The last link of a demolition machine's arm is a box 100 mm wide, and this is either of its two sides; 500 a year. Taking its inner pivot as origin, with x toward the tool and y toward the arm's back, it holds a 66 mm round joint housing there and 52 mm ones at x 630 and x 750. One hydraulic cylinder swings the link from a 30 mm pin at (134, -149), another works the tool from a 30 mm pin at (-7, 116). Both pins end in the side plates, and each cylinder can push 78 kN, shared by the two sides. Rubble strikes it daily.

Each pin hole takes half of 78 kN, and that sets the thickness. In 8 mm plate a 30 mm pin bears with 39,000 / (30 x 8) = 162 MPa, which S355 takes. Beyond the holes 23 mm of metal remain at the lower pin and 19 mm at the upper one, where the section sees 39,000 / (2 x 19 x 8) = 128 MPa.

The outline is a band drawn round the five holes and pressed in between them with radii of 72 to 100 mm. Metal stays where the forces run, the arm's end stays light, and no sharp notch is left to crack.

Holes for the joint housings are 0.4 mm larger than these, so they slip through and are welded. The two pin holes are drawn at their finished 30 mm. The blank is cut with 28 mm there, which leaves 1 mm all round to bore and ream in line through both sides after welding. Cutting flat plate needs no tooling, and one blank serves both sides. The edge is brushed before painting.

The part in build123d (millimetres):

```python
"""Arm 3 side."""

import math
from build123d import *

PIN = 30
CUT_PLAY = 0.4
ARM3 = 750
CYLINDER3_ROD, CYLINDER4_BASE, ROCKER_PIVOT = (134, -149), (-7, 116), (630, 0)
ARM_T = 8
MAIN_BOSS_D = 66
BOSS_D = 52
ARM3_SIDE = [(0, 0, 50), (-20, -170, -100), (*CYLINDER3_ROD, 38), (320, -152, -100), (ARM3, 0, 41), (130, 135, -72), (*CYLINDER4_BASE, 34)]


def polar(radius, degrees, about=(0, 0)):
    return about[0] + radius * math.cos(math.radians(degrees)), about[1] + radius * math.sin(math.radians(degrees))


def heading(a, b):
    return math.degrees(math.atan2(b[1] - a[1], b[0] - a[0]))


def outward(a, b):
    """The way that the tangent from one circle to the next faces."""
    return heading(a, b) - math.degrees(math.acos((a[2] - b[2]) / math.dist(a[:2], b[:2])))


def taut(circles):
    """The shape inside a band drawn anticlockwise round circles (x, y, radius); one with a negative radius presses it in."""
    spans = [(polar(a[2], outward(a, b), a), polar(b[2], outward(a, b), b)) for a, b in zip(circles, circles[1:] + circles[:1])]
    with BuildSketch() as sketch:
        with BuildLine():
            for (start, end), (onward, _) in zip(spans, spans[1:] + spans[:1]):
                straight = Line(start, end)
                if math.dist(end, onward) > 1e-6:
                    TangentArc(end, onward, tangent=straight % 1)
        make_face()
    return sketch.sketch


face = taut(ARM3_SIDE)
t = ARM_T
holes = [(MAIN_BOSS_D + CUT_PLAY, [(0, 0)]), (BOSS_D + CUT_PLAY, [ROCKER_PIVOT, (ARM3, 0)]), (PIN, [CYLINDER3_ROD, CYLINDER4_BASE])]
windows = ()

with BuildPart() as part:
    with BuildSketch():
        add(face)
        for d, spots in holes:
            with Locations(*spots):
                Circle(d / 2, mode=Mode.SUBTRACT)
        for x, y, length, height in windows:
            with Locations((x, y)):
                RectangleRounded(length, height, min(length, height, 60) / 5, mode=Mode.SUBTRACT)
    extrude(amount=t)

result = part.part
```
